Housing of a robot's largest joint; 200 a year. Datum: centre of its output end; z inward, x toward the arm.
- Bearing, gear and the motor's 3 mm flange, 177.9 mm in diameter, lie at z = 16 to 44 against a shoulder, with a seal before them in the same bore. Twenty M6 screws on a 166 mm circle reach 12 mm past it; a 6 mm dowel stands at 0°.
- The 152 mm motor follows, entering from this end. Its leads bend past it on the −x side, out to x = −96.
- Boards near z = 220 are reached from the far end, under a cover. The cover's seam crosses the axis at z = 186 and rises 14° toward +x. M4 screws: (55.6, ±66.3), (−85.6, ±66.3).
- Next module: a 171.9 mm spigot along x at z = 108, 16 mm deep from x = 114, with eighteen radial M6 countersunk screws, an 8 mm pin, and a 1 mm band over them.
- 1534 N m peak, 3560 N m for an instant. IP54.

Two tubes crossing at right angles, hollow throughout, suit a cored sand casting at 200 a year; from solid, nearly all the metal would be cut away. I use A356, heat treated to T6, with 2 mm of stock left in the seats.

Walls are 6 mm, and 5 mm round the bearing's seat. The 188 mm branch then sees about 10 MPa at 1534 N m and 24 MPa at 3560, so casting sets the thickness, not strength. Neck and branch run into the barrel with 5 mm blends.

A round barrel of 95 mm radius would leave 89 mm inside, too little for leads that reach 96 mm. I draw it out by 30 mm on the −x side. If the core stopped level with the top of the shoulder ring, the floor of that side would be 24 mm thick, four times its wall, and would shrink porous next to the gear's threads. So the core reaches 17 to 19 mm deeper there, outside a radius of 95 mm from the axis, and leaves 6.7 mm under it, 7 mm beside it and 6 mm to the bearing's seat. Its two ends stop where the sand is down to about 5 mm thick. The sloping seam matters too: the branch's top is at z = 202, so a level seam at 186 would cut into it. At x = 95 the slope has risen to 210.

Milling adds the 178 mm seat, a shoulder ring with twenty M6 threads, the 172 mm socket with a 186 mm rebate for the band, and spot-faced lugs for the cover.

CAD program (FreeCAD, mm):

```python
"""Large housing."""

import math
import FreeCAD as App
import Part
from FreeCAD import Vector

PITCH = {3: 0.5, 4: 0.7, 5: 0.8, 6: 1.0, 8: 1.25, 10: 1.5, 12: 1.75, 16: 2.0, 20: 2.5}
TAP_DRILL = {3: 2.5, 4: 3.3, 5: 4.2, 6: 5.0, 8: 6.8, 10: 8.5, 12: 10.2, 16: 14.0, 20: 17.5}
CLEAR = {3: 3.4, 4: 4.5, 5: 5.5, 6: 6.6, 8: 9.0, 10: 11.0, 12: 13.5, 16: 17.5}
SUNK_HEAD = 2.24  # ISO 10642 head, in diameters
LEAD = 0.5  # lead-in chamfers
PIN_PLAY = 0.1
SEAM_SLOPE = 14  # degrees by which a cap's seam rises toward the branch
BAND = 1.0  # thickness of the rubber band over each circle of radial screws
SINK = 0.3  # radial screw heads lie this far under the band
CAST_STOCK = 2
BLEND = 5  # where neck and branch run into the barrel
GEAR_SCREWS = 20

# z runs from the neck's end face toward the cap, x toward the branch
R = 95  # barrel radius
DUCT = 30  # the barrel is drawn out so far, away from the branch
NECK = 108  # neck face to the branch's axis
BRANCH = 114  # joint axis to the branch's face
CROWN = 126  # branch axis to the top of the cap
STEP = 38  # neck face to the barrel
SEAM = 78  # branch axis to the cap's seam
ROUND = 9  # radius of the cap's edge
WALL = 6
CAP_SCREW = 4
SOCKET_R = 86  # bore that takes the next output flange
SOCKET = 16  # its depth
RADIAL = (6, 16, 18)  # size, length and number of the countersunk screws round it, which carry torque and bending
DOWEL = (8, 16, 5)  # size, length and draw thread of the one pin that clocks it
SEAT_R = 89  # output bearing
SHOULDER = 44
GEAR_R = 76  # the motor casing's skirt round the gear
GEAR_SCREW = (6, 40, 83)  # size, length, circle radius; grade 12.9, they carry the torque by friction, also when the brake shuts at speed
GEAR_DOWEL = (6, 18)  # size and length of the one between the gear screws that keys gear and motor casing to the housing

NECK_R = R - 1
BAND_R = NECK_R - BAND
TOP = NECK + CROWN
RING_R = GEAR_R + 0.5
RING_END = SHOULDER + 2.5 * GEAR_SCREW[0] + 1
LUG_IN = 2 * CAP_SCREW + 0.5

ORIGIN, Y_AXIS, Z_AXIS = Vector(0, 0, 0), Vector(0, 1, 0), Vector(0, 0, 1)
FLIP = App.Placement(ORIGIN, App.Rotation(Vector(1, 0, 0), 180))
MOUTH = App.Placement(Vector(BRANCH, 0, NECK), App.Rotation(Vector(0, 0, 1), Vector(0, -1, 0), Vector(1, 0, 0)))
SEAM_PLACE = App.Placement(Vector(0, 0, NECK + SEAM), App.Rotation(Y_AXIS, -SEAM_SLOPE))


def pos(x, y, z):
    return App.Placement(Vector(x, y, z), App.Rotation())


def placed(shape, place):
    return shape.transformed(place.toMatrix())


def unified(shape):
    """Joins neighbouring faces that lie on one surface, cones too."""
    tool = Part.ShapeUpgrade.UnifySameDomain(shape, True, True, True)
    tool.build()
    return tool.shape()


def section(points):
    """Half section (radius, z) of a round piece."""
    corners = [Vector(x, 0, z) for x, z in points]
    return Part.Face(Part.makePolygon(corners + corners[:1]))


def turned(points):
    """A plain round piece from its half section."""
    return section(points).revolve(ORIGIN, Z_AXIS, 360)


def ring(inside, outside, start, end):
    return [(inside, start), (outside, start), (outside, end), (inside, end)]


def circle_of(radius, angles, z=0):
    """Places on a circle: a list of angles, or a number of even steps that begin half a step from +x."""
    angles = [(k + 0.5) * 360 / angles for k in range(angles)] if isinstance(angles, int) else angles
    return [pos(radius * math.cos(math.radians(a)), radius * math.sin(math.radians(a)), z) for a in angles]


def holes(body, places, d, depth):
    """Holes that go from each place along its -z."""
    drill = Part.makeCylinder(d / 2, depth, Vector(0, 0, -depth))
    return unified(body.cut([placed(drill, p) for p in places]))


def blind_threads(body, places, d, depth):
    """Tapped to depth, and drilled three pitches further."""
    body = holes(body, places, d, depth)
    return holes(body, places, TAP_DRILL[d], depth + 3 * PITCH[d])


def radial_places(radius, angles=None):
    """Places round a socket whose mouth is at z = 0, each looking outward."""
    angles = angles or [(k + 0.5) * 360 / RADIAL[2] for k in range(RADIAL[2])]
    outward = App.Placement(Vector(radius, 0, -SOCKET / 2), App.Rotation(Y_AXIS, 90))
    return [App.Placement(ORIGIN, App.Rotation(Z_AXIS, a)) * outward for a in angles]


def dowel_places(radius):
    return radial_places(radius, [0])


def socket_holes(body, mouth):
    """Countersunk holes through a socket's wall, and the clocking pin's clearance hole."""
    d = RADIAL[0]
    start, sink = BAND_R + SINK, SUNK_HEAD * d / 2 + 2 * SINK
    cutter = turned([(0, 0), (sink, 0), (CLEAR[d] / 2, CLEAR[d] / 2 - sink),
                     (CLEAR[d] / 2, SOCKET_R - start - 1), (0, SOCKET_R - start - 1)])
    body = unified(body.cut([placed(cutter, mouth * p) for p in radial_places(start)]))
    return holes(body, [mouth * p for p in dowel_places(start)], DOWEL[0] + PIN_PLAY, start - SOCKET_R + 1)


def lugs_of():
    """Where the cap's four screws stand: each place is the spot face in the housing's lug."""
    r, slope = R - LUG_IN, math.tan(math.radians(SEAM_SLOPE))
    spots = [(r * math.cos(math.radians(a)) - DUCT * (abs(a) > 90), r * math.sin(math.radians(a))) for a in (50, 130, -130, -50)]
    return [pos(x, y, round(NECK + SEAM + x * slope - 2, 1)) for x, y in spots]


def round_the_barrel(half):
    """Sweeps a half section round the joint's axis and round the duct's."""
    right = half.rotated(ORIGIN, Z_AXIS, -90)
    left = half.rotated(ORIGIN, Z_AXIS, 90)
    duct_axis = Vector(-DUCT, 0, 0)
    form = right.revolve(ORIGIN, Z_AXIS, 180)
    return form.multiFuse([
        right.extrude(duct_axis),
        left.extrude(duct_axis),
        left.translated(duct_axis).revolve(duct_axis, Z_AXIS, 180),
    ]).removeSplitter()


def drawn_out(radius, start, end, edge, slope=6):
    """The barrel's form: a cylinder drawn out by the duct, with a shallow cone and a round edge at its start."""
    a = math.radians(slope)
    drop = radius * math.tan(a)
    turn = (math.pi / 2 - a) / 2  # half of the round edge's angle
    t = edge * math.tan(turn)
    foot = Vector(0, 0, start - drop)
    arc_start = Vector(radius - t * math.cos(a), 0, start - t * math.sin(a))
    arc_mid = Vector(radius - edge + edge * math.cos(turn), 0, start + t - edge * math.sin(turn))
    arc_end = Vector(radius, 0, start + t)
    rim, centre = Vector(radius, 0, end), Vector(0, 0, end)
    half = Part.Wire([
        Part.LineSegment(foot, arc_start).toShape(),
        Part.Arc(arc_start, arc_mid, arc_end).toShape(),
        Part.LineSegment(arc_end, rim).toShape(),
        Part.LineSegment(rim, centre).toShape(),
        Part.LineSegment(centre, foot).toShape(),
    ])
    return round_the_barrel(Part.Face(half))


def new_edges(parts, combined):
    """Edges where the parts run into each other: their middles lie on no edge of a single part."""
    old = Part.makeCompound([e for p in parts for e in p.Edges])
    found = []
    for e in combined.Edges:
        middle = Part.Vertex(e.valueAt((e.FirstParameter + e.LastParameter) / 2))
        if middle.distToShape(old)[0] > 0.01:
            found.append(e)
    return found


def housing_skin():
    """Neck, barrel and branch, blended into one solid that runs on past the machined faces."""
    barrel = drawn_out(R, STEP, TOP + 20, edge=ROUND - 1)
    neck = Part.makeCylinder(NECK_R, STEP + ROUND + 2).rotated(ORIGIN, Z_AXIS, 90)
    branch = Part.makeCylinder(NECK_R, BRANCH, Vector(0, 0, -BRANCH)).rotated(ORIGIN, Z_AXIS, 90)
    branch = placed(branch, MOUTH)
    skin = barrel.fuse(neck).removeSplitter().fuse(branch).removeSplitter()
    return skin.makeFillet(BLEND, new_edges([barrel, neck, branch], skin))


def duct_core():
    """On the drawn-out side the core goes on down outside the shoulder ring, or the floor there would be solid. Its ends stop before the sand grows thin."""
    core = drawn_out(R - WALL - 1, STEP + WALL, RING_END + 10, edge=3)
    core = core.cut(Part.makeCylinder(R, 400, Vector(0, 0, -200)))
    return core.cut(Part.makeBox(400, 400, 400, Vector(-DUCT - 20, -200, -200)))


def housing_room(past=1):
    """The cored room: it leaves stock in the seats, the gear's shoulder ring and the cap's lugs."""
    ledge = BRANCH - SOCKET - 4
    revolve_side = [(0, 0), (NECK_R - WALL, 0), (NECK_R - WALL, ledge - 4), (SOCKET_R - CAST_STOCK - 1, ledge),
                    (SOCKET_R - CAST_STOCK - 1, BRANCH + past), (0, BRANCH + past)]
    room = placed(turned(revolve_side).rotated(ORIGIN, Z_AXIS, 90), MOUTH * pos(0, 0, -BRANCH))
    room = unified(room.cut(turned([(0, 0), (R - 0.4, 0), (R - 0.4, RING_END + 2), (0, RING_END - 6)])))
    room = unified(room.fuse(drawn_out(R - WALL, RING_END + 3, TOP + 20 + past, edge=3, slope=10)))
    room = unified(room.fuse(duct_core()))
    seat = turned([(0, -past), (SEAT_R - CAST_STOCK, -past), (SEAT_R - CAST_STOCK, SHOULDER - CAST_STOCK - 3),
                   (RING_R - CAST_STOCK, SHOULDER - CAST_STOCK), (RING_R - CAST_STOCK, RING_END + 10), (0, RING_END + 10)])
    room = unified(room.fuse(seat.rotated(ORIGIN, Z_AXIS, 90)))
    for lug in lugs_of():
        x, y, z = lug.Base
        z -= 4 * CAP_SCREW + 2
        w, side = 1.5 * CAP_SCREW, math.copysign(1, y)
        # the pad is round toward the room and runs out through the wall
        a, b = Vector(x + w, y, z), Vector(x - w, y, z)
        c, d = Vector(x - w, y + 36 * side, z), Vector(x + w, y + 36 * side, z)
        pad = Part.Wire([
            Part.Arc(a, Vector(x, y - w * side, z), b).toShape(),
            Part.LineSegment(b, c).toShape(),
            Part.LineSegment(c, d).toShape(),
            Part.LineSegment(d, a).toShape(),
        ])
        room = unified(room.cut(Part.Face(pad).extrude(Vector(0, 0, 4 * CAP_SCREW + 12))))
    return room


def gear_dowels(z):
    return circle_of(GEAR_SCREW[2], [0], z)


housing = unified(housing_skin().cut(housing_room()))
housing = unified(housing.cut(placed(Part.makeBox(500, 400, 200, Vector(-250, -200, 0)), SEAM_PLACE)))

# seat of the output bearing and the gear
housing = unified(housing.cut(turned([(0, 0), (SEAT_R + LEAD, 0), (SEAT_R, LEAD), (SEAT_R, SHOULDER), (RING_R, SHOULDER),
                                      (RING_R, RING_END + 2), (0, RING_END + 2)])))
d, _, radius = GEAR_SCREW
housing = holes(housing, [p * FLIP for p in circle_of(radius, GEAR_SCREWS, SHOULDER)], d, RING_END - SHOULDER + 5)
housing = holes(housing, [p * FLIP for p in gear_dowels(SHOULDER)], GEAR_DOWEL[0], RING_END - SHOULDER + 5)

# socket for the next output flange and rebate for its band
socket = turned([(0, 0), (SOCKET_R + LEAD, 0), (SOCKET_R, -LEAD), (SOCKET_R, -SOCKET), (0, -SOCKET)])
housing = unified(housing.cut(placed(socket, MOUTH)))
housing = unified(housing.cut(placed(turned(ring(BAND_R, NECK_R + BLEND, -SOCKET, 0)), MOUTH)))
housing = socket_holes(housing, MOUTH)
housing = holes(housing, [p * pos(0, 0, 5) for p in lugs_of()], 2 * CAP_SCREW, 5)
housing = blind_threads(housing, lugs_of(), CAP_SCREW, 2.5 * CAP_SCREW)

result = housing
Part.show(result)
```
